Twelve power transistors on a robot joint's driver board give off up to 16 W, which has to cross a 1.1 mm gap to a flat aluminium boss on the cover. Measured from the board's centre, they are 5.15 x 5.9 mm each, with the short side radial, and stand in groups of four toward +x, +y and -x, centred at 14.2 and 20.2 mm out and 4 mm to either side; the boss covers radii from 13 to 22.5 mm down to y = -10 mm, where plugs need the room beyond. The cover comes off for repairs, heights vary by a few tenths, the board runs at 48 V, and 1,000 units are built a year.

The gap varies and the cover must come off again, so the filler has to be soft, insulating and dry. I use heat-conducting silicone sheet, 1.5 mm thick. It is squeezed by 0.4 mm to fill the 1.1 mm gap, which takes up differences in height without a hard load on the solder joints.

One piece serves all twelve transistors. It follows the boss between 13 and 22.5 mm radius, since material beyond the boss would carry no heat. The outer transistors therefore stay uncovered along their whole outer edge, in a strip 0.3 to 1.4 mm wide, and the inner ones along most of their inner edge, in a strip up to 1.3 mm wide. That is about 13% of each transistor's top.

The pad ends at y = -8 mm. The lowest transistor edge is at about -7 mm, and the remaining 2 mm of boss leaves room for the silicone to spread before it reaches the plugs.

The four end corners have a 1 mm radius, so they are less likely to lift. A steel-rule die cuts the outline, and the sheet's own tack holds it to the cover.

CAD program (build123d, mm):

```python
"""Board pad."""

from build123d import *

PAD_T = 1.5
SINK_R0, SINK_R1, SINK_EDGE = 13, 22.5, -10  # the cover's boss over the MOSFETs


def board_pad_outline():
    with BuildSketch() as sketch:
        Circle(SINK_R1)
        with Locations((0, SINK_EDGE + 2)):
            Rectangle(3 * SINK_R1, 2 * SINK_R1, align=(Align.CENTER, Align.MAX), mode=Mode.SUBTRACT)
        Circle(SINK_R0, mode=Mode.SUBTRACT)
        fillet(sketch.vertices().group_by(Axis.Y)[0], 1)
    return sketch.sketch


with BuildPart() as pad:
    extrude(board_pad_outline(), amount=PAD_T)

result = pad.part
```
